- An exoskeleton pushes on the wearer's thigh through this part, with up to 670 N fore or aft. Stout and slim thighs must both fit.
- X points outward from the thigh's middle, Y rearward, Z along the thigh.
- A 5 mm washable pad sticks to its inside. The pad's outer face is flat at X 73 from Y −15 to 15, then R73 about (0, 15).
- A rigid bow, 26 mm wide, backs it from the outer side to 80 degrees round the rear curve. It has M3 threads at 28 and 64 degrees, Z ±7.
- The bow's own M5 screws, with 11.2 mm heads, lie on Z 0 from Y −36 to 24. They must be reached from inside with this part in place.
- Two 25 mm straps pass round the outside at Z ±26.
- Make 300 a year.

A closed cuff would fit one thigh only. This shell covers just the outer side and the rear: 30 mm flat, then 110 degrees of curve. The straps close the rest.

It is 80 mm high, so that both straps, which reach Z ±38.5, lie on it fully. Seen from behind it is 98 mm wide, so 670 N is 0.085 MPa. On the 38 mm that reaches past the bow's tip, that bends a 2.5 mm sheet to about 60 MPa.

The blank is laser cut from 7075-T6 and rolled. A radius of 73 mm is 29 times the thickness, gentle enough for the hard temper.

A notch 12 mm high runs in from the front edge and 16 mm into the curve. It lets the bow's screws and their heads through. The four M3 holes are countersunk inside, so that nothing presses through the pad. The corners are rounded to 8 mm.

CAD program (FreeCAD, mm):

```python
"""Thigh shell."""

import math
import FreeCAD as App
import Part
from FreeCAD import Vector

LEAD = 0.5  # the screw holes are cut from so far before the inner face to so far past the outer one
CLEAR = {2: 2.4, 3: 3.4, 4: 4.5, 5: 5.5, 6: 6.6}
SUNK = 2.24  # an ISO 10642 head, in screw diameters
SHELL_T = 2.5
CUFF_FLAT = 30
THIGH_CUFF = dict(radius=73)
SHELL_H, SHELL_WRAP, SHELL_NOTCH, SHELL_SCREW_ANGLES, SHELL_SCREW_Z = 80, 110, (12, 16), (28, 64), 7
SHELL_CORNER = 8


def polar(radius, angle, z=0):
    return Vector(radius * math.cos(math.radians(angle)), radius * math.sin(math.radians(angle)), z)


def turned(*outline):
    """A solid of revolution about Z from (radius, z) corners."""
    points = [Vector(r, 0, z) for r, z in outline]
    face = Part.Face(Part.makePolygon(points + points[:1]))
    return face.revolve(Vector(0, 0, 0), Vector(0, 0, 1), 360)


def wide(size):
    return -size / 2, size / 2


FRONT, REAR = Vector(0, -CUFF_FLAT / 2, 0), Vector(0, CUFF_FLAT / 2, 0)  # a cuff's two centres; its X points to the link


def band(radius, thickness, wrap, height):
    """A flat from FRONT to REAR, then an arc of wrap degrees about REAR."""
    inner, outer = radius, radius + thickness
    low = Vector(0, 0, -height / 2)

    def at(centre, r, angle):
        return centre + polar(r, angle) + low

    wire = Part.Wire([
        Part.LineSegment(at(FRONT, inner, 0), at(FRONT, outer, 0)).toShape(),
        Part.LineSegment(at(FRONT, outer, 0), at(REAR, outer, 0)).toShape(),
        Part.Arc(at(REAR, outer, 0), at(REAR, outer, wrap / 2), at(REAR, outer, wrap)).toShape(),
        Part.LineSegment(at(REAR, outer, wrap), at(REAR, inner, wrap)).toShape(),
        Part.Arc(at(REAR, inner, wrap), at(REAR, inner, wrap / 2), at(REAR, inner, 0)).toShape(),
        Part.LineSegment(at(REAR, inner, 0), at(FRONT, inner, 0)).toShape(),
    ])
    return Part.Face(wire).extrude(Vector(0, 0, height))


cuff = THIGH_CUFF
radius = cuff["radius"]
width, reach = SHELL_NOTCH

shell = band(radius, SHELL_T, SHELL_WRAP, SHELL_H)

# round the four corners, across the thickness at both ends
middle = radius + SHELL_T / 2
tips = [p + polar(middle, a, z) for p, a in ((FRONT, 0), (REAR, SHELL_WRAP)) for z in wide(SHELL_H)]
corners = [e for e in shell.Edges if any((e.CenterOfMass - tip).Length < 0.01 for tip in tips)]
shell = shell.makeFillet(SHELL_CORNER, corners)

# the notch, open at the front end and through the thickness
shell = shell.cut(band(radius - 1, SHELL_T + 2, math.degrees(reach / radius), width))

# screw holes, countersunk from the inside
r = CLEAR[3] / 2
lead = (SUNK * 3 - CLEAR[3]) / 2 + LEAD
depth = SHELL_T + 2 * LEAD
hole = turned((0, 0), (r + lead, 0), (r, -lead), (r, -depth), (0, -depth))
for a in SHELL_SCREW_ANGLES:
    for z in wide(2 * SHELL_SCREW_Z):
        mouth = App.Placement(REAR + polar(radius - LEAD, a, z), App.Rotation(Vector(0, 0, 1), polar(-1, a)))
        shell = shell.cut(hole.transformed(mouth.toMatrix()))

result = shell.removeSplitter()
Part.show(result)
```
